Datum: the floor under the middle of the wheel axle; x left, y rearward, z up, in mm.
- Job: join the rear castors, the rear of the upper body and the rear cover to a delivery robot's floor plate, whose top is at z 39. The plate has an opening 126 across round each rear castor's centre and, outside x ±129, wells up to y 85 for the drive wheels, whose tyres reach y 88 at a sill.
- Castor plates: top at z 100, centres x ±135, y 170, M6 holes 61.5 x 51.5 apart, trail 22. Each takes up to 350 N at a sill.
- On level z 134: two posts with M8 studs and 10 mm spigots at ±135, 124, whose y varies by 1; M4 points at ±86, 195, at ±192, 152, and 140 x 44 apart round 0, 160; M3 at 104.5 and 131.5, 165.
- Rear cover: inner face y 243, M4 at x ±164, z 152 and 186. Two M10 pull knobs at ±164, z 169.
- A battery 110 wide, top z 125, slides out rearward. Its holder needs M5 at ±71, z 58, on y 233; an earth lead needs M4 at 71, z 106.
- 300 a year.

Everything here hangs from or stands on one level, so I make one folded piece of 4 mm S235, laser cut and tapped, with its top at z 134. Two webs, 78 mm wide, go down to the floor plate in front of the castors. Two 26 mm legs go down at the rear, 116 mm apart, so the 110 mm battery passes between them. All four are welded to the floor plate.

If the legs took nothing, a castor's 350 N would act up to 74 + 22 = 96 mm behind the middle of its web. That is 33.6 N m on 78 x 4²/6 = 208 mm³, or 162 MPa, below the steel's 235.

The castors sit 30 mm lower, so eight 10.2 mm holes take the spigots of welded spacers. The posts' holes are slots, 12.5 mm long in y, which absorb their scatter. Two flanges rise to z 196 and carry the rear cover and the knobs. The frame is powder coated after welding.

CAD program (build123d, mm):

```python
"""Rear bridge. It stands on two webs and two legs, between which the battery slides out, and carries the rear castors; two flanges rise for the rear cover."""

from build123d import *

SIDES = (1, -1)  # left and right
ENDS = (-1, 1)  # front and rear
GROUND_CLEARANCE, FRAME_T = 35, 4
FRAME_Z = GROUND_CLEARANCE + FRAME_T
BRIDGE_Z, BRIDGE_W, BRIDGE_INNER, BRIDGE_EDGE, BRIDGE_SHOULDER, BRIDGE_OUTER = 130, 400, 94, 106, 205, 243
REAR_WEB_X = (96, 174)
COVER_FLANGE_X = 178
REAR_EDGE_Y, REAR_FLANGE_W, REAR_FLANGE_TOP = 221, 28, 196
LEG_X, LEG_W, LEG_Y, EARTH_Z = 71, 26, 233, 106
FRONT_POST_X = 150
REAR_POST_X = 135
POST_Y = 124
POST_HOLE = 10.5
POST_SLOT = 12.5
CASTOR_X = 135
FRONT_CASTOR_Y = -175
REAR_CASTOR_Y = 170
CASTOR_HOLES = (61.5, 51.5)
CASTOR_BOSS_SPIGOT = (10, 3)
KNOB_AT = (164, 169)
KNOB_THREAD = 10
TAB_PLAY = 0.2
RETAINER_Z = 58
STANDOFF_X = 86
STANDOFF_Y = 195
DRIVER_Y = 160
DRIVER_HOLES = (140, 44)
COUPLER_AT = (118, 165)
COUPLER_HOLES = 27
RAIL_HOLE = (192, 152)
REAR_HOLES = ((164, 152), (164, 186))


def grid(dx, dy, x=0, y=0):
    """The four corners of a hole pattern."""
    return [(x + i * dx / 2, y + j * dy / 2) for i in SIDES for j in ENDS]


def mirrored(points):
    return [(s * x, y) for s in SIDES for x, y in points]


def across(y):
    """The upright plane at y, with x and z as its axes; it faces forward."""
    return Plane.XZ.offset(-y)


def rounded_outline(points, radii, plane=Plane.XY):
    """A polygon with a radius, or 0, at each corner."""
    with BuildSketch(plane) as outline:
        Polygon(*points, align=None)
        for point, radius in zip(points, radii):
            if radius:
                fillet(outline.vertices().sort_by_distance(point)[0], radius)
    return outline.sketch


def bent_section(plane, middle, t, r=None):
    """The section of sheet that is folded along a middle line, with r inside each bend."""
    r = t if r is None else r
    points = [Vector(p) for p in middle]
    ways = [(b - a).normalized() for a, b in zip(points, points[1:])]
    corners, radii = [], []
    for side in SIDES:
        edge = []
        for point, before, after in zip(points, [ways[0], *ways], [*ways, ways[-1]]):
            out = Vector(-(before + after).Y, (before + after).X) / (1 + before.dot(after))
            turn = before.cross(after).Z * side
            edge.append((point + out * side * t / 2, 0 if abs(turn) < 1e-6 else r if turn > 0 else r + t))
        corners += [tuple(p) for p, _ in edge[::-side]]
        radii += [radius for _, radius in edge[::-side]]
    return rounded_outline(corners, radii, plane)


def flange_section(root, out, toward, t, height):
    """A square flange: it leaves the sheet's middle plane at root, heading out, and ends height from that plane."""
    plane = Plane(root, x_dir=out, z_dir=Vector(out).cross(Vector(toward)))
    return bent_section(plane, [(-1, 0), (1.5 * t, 0), (1.5 * t, height)], t)


CASTORS = mirrored([(CASTOR_X, FRONT_CASTOR_Y), (CASTOR_X, REAR_CASTOR_Y)])
FRONT_CASTOR_SCREWS, REAR_CASTOR_SCREWS = [[hole for x, y in CASTORS[end::2] for hole in grid(*CASTOR_HOLES, x, y)] for end in (0, 1)]
POSTS, STANDOFFS = mirrored([(FRONT_POST_X, -POST_Y), (REAR_POST_X, POST_Y)]), grid(2 * STANDOFF_X, 2 * STANDOFF_Y)
PEGS = grid(2 * RAIL_HOLE[0], 2 * RAIL_HOLE[1])
REAR_PAIR = slice(1, 4, 2)
KNOBS = mirrored([KNOB_AT])
RETAINER_SCREWS = mirrored([(LEG_X, RETAINER_Z)])
COUPLER_SCREWS = [(COUPLER_AT[0] + s * COUPLER_HOLES / 2, COUPLER_AT[1]) for s in SIDES]

t, middle, x, rear = FRAME_T, BRIDGE_Z + FRAME_T / 2, BRIDGE_W / 2, REAR_EDGE_Y
inner, outer, leg, flange = BRIDGE_INNER + 2 * t, BRIDGE_OUTER - 2 * t, LEG_Y - 2 * t, COVER_FLANGE_X - REAR_FLANGE_W
half = [(REAR_WEB_X[0], BRIDGE_EDGE), (REAR_WEB_X[0], inner), (REAR_WEB_X[1], inner), (REAR_WEB_X[1], BRIDGE_EDGE)]
half += [(x, BRIDGE_EDGE), (x, BRIDGE_SHOULDER), (COVER_FLANGE_X, outer - 2 * t), (COVER_FLANGE_X, outer), (flange, outer), (flange, rear)]
half += [(LEG_X + LEG_W / 2, rear), (LEG_X + LEG_W / 2, leg), (LEG_X - LEG_W / 2, leg), (LEG_X - LEG_W / 2, rear)]
radii = [2, 0, 0, 2, 6, 6, 0, 0, 0, 3, 2, 0, 0, 2]
with BuildPart() as bridge:
    extrude(rounded_outline(half + [(-u, v) for u, v in half[::-1]], radii + radii[::-1], Plane.XY.offset(BRIDGE_Z)), t, dir=(0, 0, 1))
    for s in SIDES:
        extrude(flange_section((s * sum(REAR_WEB_X) / 2, inner, middle), (0, -1, 0), (0, 0, -1), t, middle - FRAME_Z), (REAR_WEB_X[1] - REAR_WEB_X[0]) / 2, both=True)
        extrude(flange_section((s * LEG_X, leg, middle), (0, 1, 0), (0, 0, -1), t, middle - FRAME_Z), LEG_W / 2, both=True)
        extrude(flange_section((s * (flange + COVER_FLANGE_X) / 2, outer, middle), (0, 1, 0), (0, 0, 1), t, REAR_FLANGE_TOP - middle), REAR_FLANGE_W / 2, both=True)
    fillet(bridge.edges().filter_by(Axis.Y).group_by(Axis.Z)[-1], 5)
    with BuildSketch(Plane.XY.offset(BRIDGE_Z)):
        with Locations(*POSTS[REAR_PAIR]):  # slots take up the posts' scatter in y
            SlotOverall(POST_SLOT, POST_HOLE, rotation=90)
        with Locations(*REAR_CASTOR_SCREWS):
            Circle((CASTOR_BOSS_SPIGOT[0] + TAB_PLAY) / 2)
        with Locations(*STANDOFFS[REAR_PAIR], *PEGS[REAR_PAIR], *grid(*DRIVER_HOLES, 0, DRIVER_Y)):
            Circle(4 / 2)  # M4
        with Locations(*COUPLER_SCREWS):
            Circle(3 / 2)  # M3
    extrude(amount=t, mode=Mode.SUBTRACT)
    with BuildSketch(across(BRIDGE_OUTER)):
        with Locations(*mirrored(REAR_HOLES), (LEG_X, EARTH_Z)):  # the powder is masked round the last, for the earth lead
            Circle(4 / 2)  # M4
        with Locations(*RETAINER_SCREWS):
            Circle(5 / 2)  # M5
        with Locations(*KNOBS):
            Circle((KNOB_THREAD + 0.5) / 2)
    extrude(amount=BRIDGE_OUTER - LEG_Y + t, mode=Mode.SUBTRACT)

result = bridge.part
```
